This seal keeps splashes (IP44) out of a cable outlet under its spring-shut lid.

- Outlet's rim: 65.6 mm inside, 70 mm outside. A keyway opens it on the side away from the hinge: radius 4 mm, centred 32.6 mm from the outlet's axis, with a wall out to radius 5.8 mm.
- Lid: its flat underside lies 2.2 mm from the rim when shut. The seal stays on the lid, between an inner collar 60.4 mm across and an outer one 68.4 mm across, which has a lobe of radius 5.4 mm round the keyway. A lug 3 mm wide stands on the underside and drops into the keyway; it reaches from 27 to 33.8 mm from the outlet's axis, and the seal must clear it.
- Closing moment: 173 N mm in all, about a hinge 43 mm from the outlet's axis. Some must be left over for friction.
- Indoor use, opened by hand many times.
- One per outlet, 20,000 a year.

The spring leaves only 173 / 43 = 4 N to squeeze the whole ring, so softness decides the material. Solid rubber would need many times that. Closed-cell EPDM sponge takes about 14 kPa at a quarter of squeeze and soaks up no water.

A 3 mm sheet is pressed to 2.2 mm, or 27%. The ring is 68 mm across outside, so it overlaps the rim by only 1.2 mm, about 260 mm² in all with the lobe at the keyway. At 27% the sponge takes about 14 × 26.7 / 25 = 14.9 kPa, so the whole ring takes 0.0149 × 260 = 3.9 N. The lobe moves the middle of this force out to 43.8 mm from the hinge, which makes 170 N mm. Only 3 N mm is left over, so friction may stop the lid short. Each 0.1 mm short frees about 21 N mm, and at the first the squeeze is still 23%, but the closing and the sealing need a test.

Inside, the ring runs on to 60.8 mm, which gives it a broad face to stick by. A lobe carries the same 1.2 mm overlap round the keyway. Inside it, a notch of radius 2.2 mm clears the corners of the lid's lug by 0.3 mm. The gasket is cut from self-adhesive sheet with a steel-rule die, so it is flat and needs no mould.

The model, in OpenSCAD:

```openscad
// Lid gasket. Drawn free. Soft closed-cell EPDM sponge, 14 kPa at a quarter

$fn = 192;

KEYWAY_AT = 32.6;
SPONGE = 3;  // thickness of the sheet
// radius of the ring, and of its bump round the keyway
GASKET_OUTER = [34, 5.2];
GASKET_INNER = [30.4, 2.2];

// A circle with a bump round the keyway.
module keyed(radius, key) {
    circle(r = radius);
    hull() {
        circle(r = key);
        translate([-KEYWAY_AT, 0]) circle(r = key);
    }
}

module gasket() {
    linear_extrude(height = SPONGE)
        difference() {
            keyed(GASKET_OUTER[0], GASKET_OUTER[1]);
            keyed(GASKET_INNER[0], GASKET_INNER[1]);
        }
}

gasket();
```
